A spin coater's motor rotor needs a ring at each end from which metal can be drilled to balance it. That makes 300 a year.

The rotor is 28 mm across and 40 long, on a 13.96 mm shaft seat. Six magnets lie in pockets that run right through it; their outer corners are 12.9 mm from the axis. Nothing else closes the pockets' ends.

The upper ring fills the 4 mm between the rotor and a 16 mm shaft collar. The lower one has 10.5 mm before the next bearing, and both should be the same piece. The finished rotor goes in through a stator bore of 29 mm.

It turns at up to 7,000 rpm, and at most 1.1 g mm of unbalance may remain.  The motor is dry and closed.

Balancing by drilling wants a heavy metal that cuts cleanly and isn't magnetic. Free-cutting brass is all three. Aluminium would need about three times as much drilled out, and steel across the magnets' ends would short part of their field.

The ring is 26 mm across. That just covers the pockets' corners at 12.9 mm, so it also keeps the magnets in, and it stays inside the rotor's own 28 mm as it passes the stator. The bore of 14 mm leaves 0.02 mm a side for retaining compound.

The thickness of 4 mm fills the gap under the collar. With 6 mm of metal between bore and rim, there is enough to drill: one radial hole, 2.5 mm across and 3 deep, takes out 14.7 mm³ × 8.5 mg = 0.125 g at a radius of 11.5, or 1.4 g mm. 

It is turned, bored and parted off in one chucking, so rim and bore are concentric.

The part in OpenSCAD (millimetres):

```openscad
// Balance ring. One at each end of the rotor; the holes that are drilled into its rim as the finished rotor is balanced are left out

$fn = 96;

ROTOR_BORE = 14;
BALANCE_D = 26;
BALANCE_T = 4;
eps = 0.01;

difference() {
    cylinder(d = BALANCE_D, h = BALANCE_T);
    translate([0, 0, -eps])
        cylinder(d = ROTOR_BORE, h = BALANCE_T + 2 * eps);
}
```
